A housing is wanted between a petrol engine and the gearbox that it drives. It encloses an electromagnetic clutch, carries the gearbox, and holds the input shaft's rear bearing and oil seal.

From the engine's face:
- Engine: pilot 104 mm across and 3 mm long; four M8 threads on a 127 mm circle.
- Clutch: 96 mm across, up to 64 mm. The coil's lug, 12.5 mm wide, points down and reaches 9 mm; it must not turn, and its lead comes out there.
- Input shaft: flange 88 mm across from 65.5 to 74.5 mm, then 25 mm diameter.
- Bearing 6004 (42 x 12) from 85 to 97 mm, with 0.3 mm of float; seal 25 x 40 x 7 behind it.
- Gearbox: back face at 92 mm on a 0.5 mm gasket, bore 56 mm through a 5 mm floor, four 6.6 mm holes on an 84 mm circle.

The gearbox weighs 7 kg, centred at 125 mm, and sees 3 g. Its reaction is 41 N m. The crankshaft dips 3.5° toward the gearbox. Expect 100 °C inside, and rain outside. We build 50 a year.

Everything here is round and must share one axis, so I turn it from 6061. The gearbox spigot, the bearing seat and the seal seat are cut in one chucking.

The room is 104 mm across, the same as the engine's pilot, so one bore both centres the bell and clears the clutch by 4 mm. The wall is 4 mm. At 3 g the gearbox bends it with 26 N m, which is below 1 MPa, so strength doesn't decide it. The outside of 112 mm leaves 1 mm beside the M8 screw heads on the 146 x 12 mm flange.

The end wall is 15.5 mm thick, enough for blind M6 threads 11 mm deep that don't open into the clutch's room. The spigot measures 55.97 mm. The bearing's seat is 12.3 mm deep for its float.

One notch at the bottom, 12.7 x 9.5 mm, holds the coil's lug and lets the lead out. It can't drain the bell: the room runs on 66.5 mm beyond it and dips 3.5°, so water would stand 4 mm deep at the end wall before it reached the notch. A 6 mm hole through the bottom of the wall, centred 72 mm from the engine's face, therefore drains the low end. It stays 1 mm clear of the end wall, so that the drill doesn't graze it.

The part in OpenSCAD (millimetres):

```openscad
// Clutch bell. z runs from the engine to the gearbox, with the engine's face at z = -20; -y is down.

$fn = 192;
eps = 0.01;

LEAD = 0.5;  // lead-in at each end, mouth and shoulder
CLEAR = 9;  // clearance hole, M8
FLOAT = 0.3;
GASKET = 0.5;
COARSE = 1;  // pitch, M6
SEAL = 40;  // DIN 3760 for a shaft of 25: outside
PTO_X = 217;
SPLITTER_X = 197;
PTO_Z = SPLITTER_X - PTO_X;  // the engine's flange: SAE, four M8 on 127
CASE_BACK = 72;
CASE_FLOOR = 77;
ENGINE_SCREWS = 127;  // pitch circle
ENGINE_PILOT = 104;
BELL_FLANGE = PTO_Z + 12;
BELL_RIM = 146;
BELL_D = 112;
BELL_SPIGOT = 56;
BELL_LIP = 27;
BELL_NOTCH = [12.7, 9.5];  // width, depth: it holds the clutch's coil against turning, and lets its lead out
BELL_FACE = CASE_BACK - GASKET;
BELL_SCREWS = 84;  // pitch circle
BELL_TAP = 11;
BELL_ROOM = 56;
BELL_DRAIN = [6, BELL_ROOM - 4];  // diameter, z: at the room's low end, as the crankshaft dips toward the gearbox
MAIN_SEAL_Z = 57.6;
SEAL_END = CASE_FLOOR - 12 - FLOAT;
SEAL_MOUTH = 42;
SPIGOT_D = BELL_SPIGOT - 0.03;

// The (radius, z) line of the outside, from the engine to the gearbox
CLUTCH_BELL = [
    [BELL_RIM / 2 - LEAD, PTO_Z],
    [BELL_RIM / 2, PTO_Z + LEAD],
    [BELL_RIM / 2, BELL_FLANGE - LEAD],
    [BELL_RIM / 2 - LEAD, BELL_FLANGE],
    [BELL_D / 2, BELL_FLANGE],
    [BELL_D / 2, BELL_FACE - LEAD],
    [BELL_D / 2 - LEAD, BELL_FACE],
    [SPIGOT_D / 2, BELL_FACE],
    [SPIGOT_D / 2, CASE_FLOOR - LEAD],
    [SPIGOT_D / 2 - LEAD, CASE_FLOOR]
];

// The (radius, z) line of the bore, from the gearbox back to the engine
CLUTCH_BELL_BORE = [
    [SEAL_MOUTH / 2 + LEAD, CASE_FLOOR],
    [SEAL_MOUTH / 2, CASE_FLOOR - LEAD],
    [SEAL_MOUTH / 2, SEAL_END],
    [SEAL / 2, SEAL_END],
    [SEAL / 2, MAIN_SEAL_Z],
    [BELL_LIP / 2, MAIN_SEAL_Z],
    [BELL_LIP / 2, BELL_ROOM],
    [ENGINE_PILOT / 2, BELL_ROOM],
    [ENGINE_PILOT / 2, PTO_Z + LEAD],
    [ENGINE_PILOT / 2 + LEAD, PTO_Z]
];

// Evenly spaced places on a pitch circle.
module circle_of(across, count, start = 0) {
    for (k = [0 : count - 1])
        rotate([0, 0, start + k * 360 / count])
            translate([across / 2, 0, 0])
                children();
}

// Blind tapped hole down from z = 0; the tap drill goes two pitches further and ends in its point.
module tapped_blind(d, pitch, depth) {
    drill = d - pitch;
    end = depth + 2 * pitch;
    rotate_extrude()
        polygon([
            [0, eps],
            [d / 2, eps],
            [d / 2, -depth],
            [drill / 2, -depth],
            [drill / 2, -end],
            [0, -end - drill / 2 * tan(20)]
        ]);
}

difference() {
    rotate_extrude()
        polygon(concat(CLUTCH_BELL, CLUTCH_BELL_BORE));

    circle_of(ENGINE_SCREWS, 4, 45)
        translate([0, 0, PTO_Z - eps])
            cylinder(d = CLEAR, h = BELL_FLANGE - PTO_Z + 2 * eps);

    translate([-BELL_NOTCH[0] / 2, -BELL_RIM, PTO_Z - eps])
        cube([BELL_NOTCH[0], BELL_RIM, BELL_NOTCH[1] + eps]);

    // down through the wall
    translate([0, 0, BELL_DRAIN[1]])
        rotate([90, 0, 0])
            cylinder(d = BELL_DRAIN[0], h = BELL_D);

    circle_of(BELL_SCREWS, 4, 45)
        translate([0, 0, BELL_FACE])
            tapped_blind(6, COARSE, BELL_TAP);
}
```
